A drone's undercarriage is built of 20 mm tubes that meet at right angles. Each joint is made of two of these parts, one on each face, and must open with hand tools when a tube is bent. There are twelve such joints on a drone, so 7,200 parts a year.

From the crossing of the axes:
- One tube runs straight through. The other starts 11 mm from the crossing.
- Both have 4.5 mm cross holes, square to the plane of the tubes: at the crossing, and 28 mm along the second tube.
- Load: 1.1 kN along the second tube, in a hard landing right under it.
- Along the through tube, 30 mm is free to each side; along the other, 41 mm.
- Mud, stones, water, farm chemicals.

At 7,200 a year this is a moulding, in glass-filled nylon for strength at low mass. The joint is split in the plane of the tubes. Each half is symmetrical about the second tube, so one mould serves both faces.

Each half is a trough round both tubes: 40 mm along the through tube and 40 mm along the other, with walls of 2.8 and 2.5 mm. Even walls cool evenly. The halves stay 0.6 mm apart, so that the bolts squeeze the tubes.

Flat bosses of 9.5 mm over the cross holes seat the bolt head and nut, and make the wall 3.5 mm thick there. If friction held nothing, one M4 bolt would press on both halves with 1,100 / (2 × 3.5 × 4) = 39 MPa, which the material bears in a rare hard landing.

CAD program (FreeCAD, mm):

```python
"""Tee half."""

import math
import FreeCAD as App
import Part
from FreeCAD import Vector

M4_CLEAR = 4.5
GEAR_D = 20
TEE_D = 25
TEE_RUN = 20
TEE_BRANCH = 40
TEE_BOLT = 28
TEE_BOSS = 13.5
TEE_GAP = 0.6

ORIGIN = Vector(0, 0, 0)
X = Vector(1, 0, 0)
Y = Vector(0, 1, 0)
Z = Vector(0, 0, 1)


def half_section(*points, axis):
    """What is revolved: (place along the axis, radius) corners."""
    out = Z.cross(axis)
    corners = [axis * along + out * radius for along, radius in points]
    return Part.Face(Part.makePolygon(corners + corners[:1]))


def tee_branch(angle):
    return Vector(math.cos(math.radians(angle)), math.sin(math.radians(angle)), 0)


def tee_room(angle):
    """The two tubes' seats and the two bolt holes."""
    branch = tee_branch(angle)
    run = Part.makeCylinder(GEAR_D / 2, 6 * TEE_RUN, Vector(0, 0, -3 * TEE_RUN)).rotated(ORIGIN, Y, 90)
    seat = Part.makeCylinder(GEAR_D / 2, 2 * TEE_BRANCH, branch * 4, branch)
    bolts = [Part.makeCylinder(M4_CLEAR / 2, TEE_BOSS, p) for p in (ORIGIN, branch * TEE_BOLT)]
    return run.multiFuse([seat] + bolts)


angle = 90

branch, r, inner = tee_branch(angle), TEE_D / 2, GEAR_D / 2 - 1
half = half_section((-TEE_RUN, 0), (-TEE_RUN, inner), (0.6 - TEE_RUN, r + 0.3), (TEE_RUN - 0.6, r + 0.3), (TEE_RUN, inner), (TEE_RUN, 0), axis=X).revolve(ORIGIN, X, 180)
arm = half_section((0, 0), (0, r), (TEE_BRANCH - 0.6, r), (TEE_BRANCH, inner), (TEE_BRANCH, 0), axis=branch).revolve(ORIGIN, branch, 180)
bosses = [
    Part.makeCone(5, 5 - 5 * math.tan(math.radians(3)), 5, p + Z * (TEE_BOSS - 5))
    for p in (ORIGIN, branch * TEE_BOLT)
]
half = half.multiFuse([arm] + bosses).removeSplitter()
half = half.cut(tee_room(angle))
below = Part.makeBox(4 * TEE_BRANCH, 4 * TEE_BRANCH, TEE_D, Vector(-2 * TEE_BRANCH, -2 * TEE_BRANCH, TEE_GAP / 2 - TEE_D))
half = half.cut(below).removeSplitter()

result = half
Part.show(result)
```
